This piece is the chest of a take-apart toy robot and the nose of its toy car. Datum: shoulder axis at the robot's middle; mm.

1. Trunk boss: 24.2 across, face 17 forward, centre 2 down. Its 11.9 socket, 2.6 deep, opens below into a half-round of radius 10.2 with a straight top edge 3 above centre. The piece must not turn.
2. One toy screw: hexagon head 13.5 across flats, 8 high; shank 8 × 30. Its 6 mm nut seats 12.7 forward.
3. The trunk's neck, 24 across, rises to 26 up. The head's collar, 33 across, turns on it. On the car the piece stands on this neck instead, which has the same socket and nut as the boss.
4. Arm barrels, 24 across, lie on the axis from 29 sideways. On the car, 40 mm wheels turn there, centred 9 back and 2 down.
5. Shoulder armour starts 40.8 sideways.
6. Inlays have 2.8 pegs: lamp bar at ±12, 15.5 up; grilles at ±19, 1 down.
7. Clamp 64 N, pull 67 N. 100,000 a year.

Two bodies have to fit through the same opening: the robot's arm barrel and the car's wheel. One wheel arch serves both. It passes about 3 mm outside the barrel and 1.6 mm outside the wheel.

The piece is injection moulded in ABS from front and back. The front wall is 2.3 mm thick, because the inlay pockets take 1.2 mm of it. The flanks are 1.5 mm and stay about 1 mm inside the shoulder armour.

A 23.2 mm tube stands on the trunk's boss and carries the clamp. At its end, an 11.6 mm spigot enters the socket, and a flat key lies along the socket's straight edge, so one screw is enough to keep the nose from turning. A slot round the neck, with 0.2 mm of gap, steadies it as well.

The screw seats 29.5 mm forward. Its nut ends 22.8 mm under the head, within the 30 mm shank, and the head lies at least 3 mm inside its cup.

CAD program (CadQuery, mm):

```python
"""Chest. The car's nose: bonnet, wings and wheel arches, with a cup for its screw and pockets for lamps and grilles."""

import math
import cadquery as cq

FRONT, SIDE, PLAN = "XZ", "YZ", "XY"
WALL, COVER, RIB = 1.5, 1.3, 1.2  # COVER: the wall of the tube that stands on the trunk
DRAFT = math.tan(math.radians(1))
PLAY = 0.2
FAR = 70
HIP_Z, SHOULDER_Z, NECK_Z = 153, 232, 258
BORE_D = 8.4
LEAD_IN = 0.5
SPIGOT_D = 11.6
SHORT_SPIGOT_L = 2.3
LUG = (9.8, 6)
PEG_D = 2.8
STAKE_D = 5
NOSE_BOSS = 17
NECK_BOSS_R = 12
NOSE_Z = 77
NOSE_ROWS = [(-19, -19, 35.2, -23, -35), (-13, -7.5, 36, -28.5, -41.5), (-11.5, -6, 36, -26.5, -38), (3, 3, 36.4, -31.5, -41.5), (12, 12, 36.6, -33, -42.5),
             (21, 21, 36.6, -28.5, -40.5), (34, 34, 34, -12, -24)]
NOSE_BOTTOM, NOSE_BACK, NOSE_FLARE, NOSE_WALL = -17.4, 11, 3, 2.3
BONNET_ROWS = [(-46, 19.5, 19.6), (-27, 22.6, 24), (-8, 24.5, 27), (12, 25.7, 28.8)]  # y, height in the middle and of the wings
WHEEL_ARCH, ARCH_LIP = [(-23.5, -20), (-19.4, -4), (-13.4, 7.4), (-4.6, 15.6), (4, 19), (13, 19.6)], (2.4, 0.8)  # lip: width, height
CUP_D, CUP_FRONT, INSET, NOSE_SEAT = 17.6, 43, 1.2, 29.5
NOSE_TUBE_D = 23.2  # stands on the trunk's front or, on the car, on its neck
LAMP_BAR = [(0, 12.4), (31, 13), (33, 16.6), (33, 19), (0, 18.2)]
GRILLE = [(10.2, -8.6), (26.6, -7.2), (26.6, -5.6), (22, 4.6), (20, 6.6), (8.6, 7), (11.4, 2), (11.8, -3)]
LAMP_PEG, GRILLE_PEG = (12, 15.5, 36.6), (19, -1, 33.4)  # x, z and the seat of the staked head
LOUVRES = (14, 17, 20, 23, 26)
COLLAR_R = 16.5


def both(half):
    """A symmetric outline from its right half."""
    return half + [(-u, v) for u, v in reversed(half) if u]


def flipped(points):
    return [(-u, v) for u, v in reversed(points)]


def oblong(u0, u1, v0, v1):
    return [(u0, v0), (u1, v0), (u1, v1), (u0, v1)]


def inset(points, by):
    """The outline with its edges moved inward."""
    edges = list(zip(points, points[1:] + points[:1]))
    turn = math.copysign(1, sum(p[0] * q[1] - q[0] * p[1] for p, q in edges))
    lines = []
    for p, q in edges:
        a, b = turn * (p[1] - q[1]) / math.dist(p, q), turn * (q[0] - p[0]) / math.dist(p, q)
        lines.append((a, b, a * p[0] + b * p[1] + by))
    return [((c * e - b * f) / (a * e - b * d), (a * f - c * d) / (a * e - b * d)) for (a, b, c), (d, e, f) in zip(lines[-1:] + lines, lines)]


def prism(plane, points, start, end, draft=0.0):
    base = cq.Workplane(plane).workplane(offset=start).polyline(points).close()
    if not draft:
        return base.extrude(end - start)
    return base.workplane(offset=end - start).polyline(inset(points, abs(end - start) * draft)).close().loft(ruled=True)


def turned(plane, at, profile):
    """A (radius, height) profile revolved about the plane's normal through at."""
    frame = cq.Plane.named(plane)
    section = cq.Plane(frame.toWorldCoords(at), frame.yDir, frame.xDir)
    return cq.Workplane(section).polyline(profile).close().revolve(360, (0, 0), (0, 1))


def pin(plane, at, d, start, end, draft=DRAFT):
    """A round pin, d across at its start, that narrows toward its end; a negative draft widens it."""
    return turned(plane, at, [(0, start), (d / 2, start), (d / 2 - abs(end - start) * draft, end), (0, end)])


ARM_Z = SHOULDER_Z - HIP_Z


def nose_front(back=0.0, side=0.0):
    """The nose's bowed, creased front and its flanks, set back and drawn in by so much."""
    sections = []
    for z, corner_z, x, y, tip in NOSE_ROWS:
        x, y, tip = x - side, y + back, tip + back
        rear, flank, bend = (x + NOSE_FLARE, 20, corner_z), (x + 0.2, y + 2.5, corner_z), (x, y, corner_z)
        front, middle = (x - 2.5, y - 1.2, corner_z), (0, tip, z)
        bow = (x / 2, tip + 0.12 * (y - tip), z)
        edges = []
        for s in (1, -1):
            p = [cq.Vector(s * u, v, w) for u, v, w in (rear, flank, bend, front, bow, middle)]
            edges += [cq.Edge.makeLine(p[0], p[1]), cq.Edge.makeBezier(p[1:4]), cq.Edge.makeBezier(p[3:])]
        edges.append(cq.Edge.makeLine(edges[0].startPoint(), edges[3].startPoint()))
        sections.append(cq.Wire.assembleEdges(edges))
    return cq.Workplane(obj=cq.Solid.makeLoft(sections, True))


def sunk(outlines, depth, start):
    """Cutters for panels that follow the skin."""
    cutters = prism(FRONT, outlines[0], start, FAR)
    for points in outlines[1:]:
        cutters = cutters.union(prism(FRONT, points, start, FAR))
    return cutters.cut(nose_front().translate((0, depth, 0)))


def bonnet(wall=0.0):
    sections = []
    for y, middle, wing in BONNET_ROWS:
        half = [(44, -25), (44, wing - 4.5), (36, wing), (31, wing + 0.2), (28.5, middle - 0.6), (0, middle)]
        points = [cq.Vector(x, y + wall / 2 * (y > 0), z - wall * 1.1) for x, z in both(half)]
        sections.append(cq.Wire.makePolygon(points, close=True))
    return cq.Workplane(obj=cq.Solid.makeLoft(sections))


NOSE_AT = (0, NOSE_Z - ARM_Z)
NOSE_PEGS = [((s * x, z), seat) for s in (1, -1) for x, z, seat in (LAMP_PEG, GRILLE_PEG)]


def wheel_arch(more=0.0):
    ways = [(cq.Vector(*q) - cq.Vector(*p)).normalized() for p, q in zip(WHEEL_ARCH, WHEEL_ARCH[1:])]
    sides = [(a + b).cross(cq.Vector(0, 0, 1)) * (more / (1 + a.dot(b))) for a, b in zip(ways[:1] + ways, ways + ways[-1:])]
    points = [(u - s.x, v - s.y) for (u, v), s in zip(WHEEL_ARCH, sides)]
    return cq.Workplane(SIDE).spline(points).lineTo(points[-1][0], points[0][1]).close().extrude(50, both=True)


outline = prism(SIDE, [(-60, NOSE_BOTTOM - 0.4), (NOSE_BACK, NOSE_BOTTOM + 1), (NOSE_BACK, 40), (-60, 40)], -50, 50)
cup_d, seat = CUP_D + 2 * RIB, NECK_Z - SHOULDER_Z
neck_pad = (
    pin(PLAN, (0, 0), 2 * COLLAR_R, 22, 28, 0)
    .union(prism(PLAN, both([(COLLAR_R, -0.5), (COLLAR_R + 0.4, 20)]), 22, 28))
    .intersect(prism(SIDE, [(-20, 20), (NOSE_BACK, 20), (NOSE_BACK, seat - 0.15), (-20, seat - 0.7)], -20, 20))
)
arch_lips = (
    nose_front(WALL, -ARCH_LIP[1])
    .intersect(wheel_arch(ARCH_LIP[0]))
    .intersect(prism(PLAN, oblong(-50, 50, -30, 15), -15, 30))
)

chest = (
    nose_front()
    .union(arch_lips)
    .intersect(bonnet())
    .intersect(outline)
    .cut(sunk([both(LAMP_BAR), GRILLE, flipped(GRILLE)], INSET, 20))
)
for s in (1, -1):
    for x in LOUVRES:
        chest = chest.union(prism(FRONT, oblong(s * x - 0.95, s * x + 0.95, 20, 24.2), 5, 31 - 0.15 * x, DRAFT))
chest = (
    chest.union(neck_pad)
    .cut(nose_front(NOSE_WALL, WALL).translate((0, 0, -0.3)).intersect(bonnet(WALL)))
    .cut(wheel_arch())
)

bosses = pin(FRONT, NOSE_AT, NOSE_TUBE_D, NOSE_BOSS, 45, -DRAFT)
for at, peg_seat in NOSE_PEGS:
    bosses = bosses.union(pin(FRONT, at, STAKE_D + 1, peg_seat, 45, -DRAFT))
cup = pin(FRONT, NOSE_AT, cup_d, 36, 50).intersect(
    prism(SIDE, [(0, -15), (3 - CUP_FRONT, -15), (-CUP_FRONT - 1, 11), (0, 11)], -20, 20)
)
chest = (
    chest.union(bosses.intersect(nose_front(INSET + 0.4)))
    .union(cup)
    .cut(pin(FRONT, NOSE_AT, NOSE_TUBE_D - 2 * COVER, NOSE_BOSS, NOSE_SEAT - 2))
)

tip, floor, key = NOSE_BOSS - SHORT_SPIGOT_L, NOSE_SEAT - 1.5, LUG[1] / 2 - 0.1  # the key lies under the socket's straight top edge
r = SPIGOT_D / 2
spigot = turned(FRONT, NOSE_AT, [(0, tip), (r - LEAD_IN, tip), (r, tip + LEAD_IN), (r, NOSE_BOSS), (r + 0.15, floor), (0, floor)])
lugs = prism(FRONT, oblong(-12, 12, NOSE_AT[1] + key - WALL, NOSE_AT[1] + key), tip, floor, -0.01).intersect(
    turned(FRONT, NOSE_AT, [(0, tip), (LUG[0], tip), (LUG[0], NOSE_BOSS + 0.3), (11, NOSE_BOSS + 1.5), (11, floor), (0, floor)])
)
chest = (
    chest.union(spigot)
    .union(lugs)
    .cut(pin(FRONT, NOSE_AT, CUP_D - 0.6, NOSE_SEAT, FAR, -DRAFT))
    .cut(pin(FRONT, NOSE_AT, BORE_D, NOSE_SEAT + 1, 0, -0.01))
)
for at, _ in NOSE_PEGS:
    chest = chest.cut(pin(FRONT, at, PEG_D + PLAY, 25, FAR, 0))

slot = NECK_BOSS_R + 0.2  # slides round the trunk's neck, which keeps the nose level
chest = chest.cut(
    pin(PLAN, (0, 0), 2 * slot, 15, 35, 0).union(prism(PLAN, [(slot, 0), (slot + 1, 20), (-slot - 1, 20), (-slot, 0)], 15, 35))
)

result = chest
```
